A wheel rocker on a driverless carrier swings on this part. It must be removable from outside when the bushes wear.

- Two fixed lugs, each 6 mm thick with a reamed 12 mm bore, stand with their inner faces 46.5 mm apart.
- Between them the rocker turns on two bronze bushes, 12 mm bore and 12 mm long, one next to each lug.
- A 3 mm retaining plate lies on the outer lug's outside face. Its straight edge is 4.1 mm from the bore's axis. It must stop the part from sliding and from turning.
- Load: up to 2,200 N on either bush, when the wheel outboard of them takes its whole side on a hump; slow swings of 3° each way.
- Indoor dust, no washing.
- Yearly need: 1,200.

Only the bushes should wear, so the pin must stand still and be hard where they run. C45 turns well and can be induction hardened there and ground afterward.

The diameter is 11.97 mm, which slides into the reamed lugs by hand. With 2,200 N acting 9.25 mm from a lug's middle, bending is 20,350 N·mm, or about 120 MPa in a 12 mm section. Pressure on a bush is 2,200 / (12 × 12) = 15 MPa.

One slot across the side, 2 mm deep and 3.4 mm wide, takes the edge of the retaining plate. Its flat floor stops rotation and its walls stop sliding, so the pin needs neither a head nor a thread.

The pin is 69 mm long. It passes 2.5 mm beyond the inner lug and leaves 5 mm outside the plate to grip when it is pulled. Both ends have a 0.5 mm lead-in.

CAD program (CadQuery, mm):

```python
"""Pivot pin. The outer lug's face is z = 0; the keeper lies in the slot, so that only the bushes turn."""

import cadquery as cq

PLATE_T = 6
TENON_PLAY = 0.2
MOTOR_Y = 122
BOSS_Z = (-8, 32)
PIVOT_D = 12
PIVOT_PLAY = 0.25
BUSH_T = 3
FORK_Y = (MOTOR_Y + BOSS_Z[0] - BUSH_T - PIVOT_PLAY, MOTOR_Y + BOSS_Z[1] + BUSH_T + PIVOT_PLAY)
PIN_GRIP = FORK_Y[1] - FORK_Y[0] + 2 * PLATE_T
KEEPER_T = 3
PIN_SLOT = 2
PIN_END = 2.5
PIN_HEAD = 5
SLIP_FIT = 0.03
LEAD_IN = 0.5

pin = (
    cq.Workplane("XY", origin=(0, 0, -PIN_GRIP - PIN_END))
    .circle((PIVOT_D - SLIP_FIT) / 2)
    .extrude(PIN_END + PIN_GRIP + KEEPER_T + PIN_HEAD)
    .edges("%CIRCLE")
    .chamfer(LEAD_IN)
)

slot = cq.Workplane("XY", origin=(PIVOT_D / 2, 0, KEEPER_T / 2)).box(
    2 * PIN_SLOT, PIVOT_D, KEEPER_T + 2 * TENON_PLAY
)

result = pin.cut(slot)
```
